- This is the upright plate of a runway beam for an indoor overhead crane.
- It stands between two flanges, each 9,690 mm long, 300 wide and 12 thick, whose facing sides are 830 mm apart. Datum: top of the lower flange, at mid-length.
- The beam rests on columns at both ends, up to 9,700 mm apart.
- A 50 x 30 mm rail lies on the upper flange, right above the plate. Two wheels run on it, 3,300 mm apart, with 37 kN each.
- Ribs stiffen one side. On the other side of half the beams hangs a light conductor bar, on 3 mm clips. Each clip takes an M8 screw 747 mm above the datum, at 1,200 and 3,600 mm either side of the middle.
- Dry hall. 36 a year.

The plate carries shear and the local push of each wheel. With one wheel over a column and the other 3.3 m away, the end takes 61 kN from the wheels. In 8 mm plate that is 61,000 / (830 x 8) = 9 MPa. Under a wheel, the load spreads through 42 mm of rail and flange to about 84 mm of web: 37,000 / (84 x 8) = 55 MPa. Both are low for S235.

The thickness also serves the clips. Four M8 threads go straight into the plate and are 8 mm long, one diameter, so no nuts or welded bosses are needed.

I make it a plain laser-cut rectangle, 9,690 x 830 mm, spliced from shorter plates. All beams get the four threads, though only half need them, so there is one piece to cut and no wrong side to send it to.

The part in build123d (millimetres):

```python
"""Runway web, drawn lying flat: X runs along the beam from mid-length, Y is up from the lower flange's top, and Z goes through the plate.
RAIL_TOP, RUNWAY_TOP, RUNWAY_WEB_Z and CONDUCTOR_Z are heights above the hall's floor."""

from build123d import *

FOOT = (Align.CENTER, Align.MIN)
RAIL_TOP = 5440
BAY = 9700
RAIL_H = 30
RUNWAY_L = BAY - 10
RUNWAY_T = 12
RUNWAY_WEB_H, RUNWAY_WEB_T = 830, 8
RUNWAY_TOP = RAIL_TOP - RAIL_H
RUNWAY_WEB_Z = RUNWAY_TOP - RUNWAY_T - RUNWAY_WEB_H
CONDUCTOR_Z = 5250
CONDUCTOR_LUGS, CONDUCTOR_LUG_Z = (-3600, -1200, 1200, 3600), 65  # the hangers along each runway beam

with BuildPart() as web:
    with BuildSketch():
        Rectangle(RUNWAY_L, RUNWAY_WEB_H, align=FOOT)
        with Locations([(x, CONDUCTOR_Z + CONDUCTOR_LUG_Z - RUNWAY_WEB_Z) for x in CONDUCTOR_LUGS]):
            Circle(8 / 2, mode=Mode.SUBTRACT)  # M8 for the conductor bar
    extrude(amount=RUNWAY_WEB_T)

result = web.part
```
